The cart's battery slides in from the tail and needs a bed that guides it. It is a steel box 240 mm wide, 320 long and 110 high, with 5 mm rounded edges, and weighs 10 kg.

Measured from the battery's centre, the floor plate below has M6 weld nuts underneath at ±18 across and 182 mm fore and aft. The hold-down straps at both ends of the battery stand on your part and use the same four screws; each strap's foot reaches 34 mm out from the battery. The floor plate also has a 170 mm square opening, its centre 50 mm ahead of the battery's, which your part must close. Everything passes a doorway 268 mm wide on the way in.

Bends in the route push the battery sideways with only a few newtons. The battery may be drawn out often. Make it for 24 vehicles a year, dry indoors.

A shallow channel does all three jobs: it guides the battery, closes the opening and gives the straps a level seat. I laser cut it from 2 mm galvanised sheet and bend up both sides; the zinc is enough indoors, so there is no coating step.

Inside it measures 242 mm, which leaves the battery 1 mm each side. Outside it is 246 mm, well under the doorway's 268. The sides stand 25 mm high, enough to steer a box that slides on its base. The inside bend radius is 2 mm, less than the battery's 5 mm edges, so the battery sits flat.

The length is 388 mm: the battery and 34 mm for a strap's foot at each end. It covers the floor opening with room to spare. The only holes are four of 6.6 mm for the shared M6 screws, so the tray needs no fixings of its own. Both ends are open for the battery to slide through.

The model, in build123d:

```python
"""Battery tray."""

from build123d import *

SIDES = (1, -1)
CLEAR = {3: 3.4, 4: 4.5, 5: 5.5, 6: 6.6, 8: 9, 10: 11}  # clearance holes
THIN = 2
FOOT_L, FOOT_SCREW = 32, 22  # from the battery's end: a strap's foot, less 2 mm, and its screws
BATTERY = (240, 320, 110)
BATTERY_Y = 290
STRAP_SCREW_X = 18
STRAP_SCREWS = [(s * STRAP_SCREW_X, BATTERY_Y + t * (BATTERY[1] / 2 + FOOT_SCREW)) for s in SIDES for t in SIDES]


def outline(*corners):
    """A polygon from corners (u, v) or (u, v, radius)."""
    points = [c[:2] for c in corners]
    area = sum(a[0] * b[1] - b[0] * a[1] for a, b in zip(points, points[1:] + points[:1]))
    with BuildSketch() as shape:
        Polygon(*(points if area > 0 else points[::-1]), align=None)
        for corner in corners:
            if len(corner) == 3:
                fillet(shape.vertices().sort_by_distance((*corner[:2], 0))[0], corner[2])
    return shape.sketch


def folded(points, thickness, radius):
    """The edge view of a bent sheet: one face follows the points, the metal lies to their left."""
    ways = [(Vector(b) - Vector(a)).normalized() for a, b in zip(points, points[1:])]
    near, far = [], []
    for point, before, after in zip(points, ways[:1] + ways, ways + ways[-1:]):
        across = Vector(-before.Y - after.Y, before.X + after.X) * (thickness / (1 + before.dot(after)))
        turn = before.cross(after).Z
        radii = [(), ()] if abs(turn) < 1e-6 else [(radius + thickness,), (radius,)][::1 if turn > 0 else -1]
        near.append((*point, *radii[0]))
        far.append((point[0] + across.X, point[1] + across.Y, *radii[1]))
    return outline(*near, *far[::-1])


half = BATTERY[0] / 2 + 1 + THIN
with BuildPart() as tray:
    extrude(Plane.XZ * folded([(-half, 25), (-half, 0), (half, 0), (half, 25)], THIN, THIN), BATTERY[1] / 2 + FOOT_L + 2, both=True)
    with Locations(*[(x, y - BATTERY_Y) for x, y in STRAP_SCREWS]):
        Hole(CLEAR[6] / 2)

result = tray.part
```
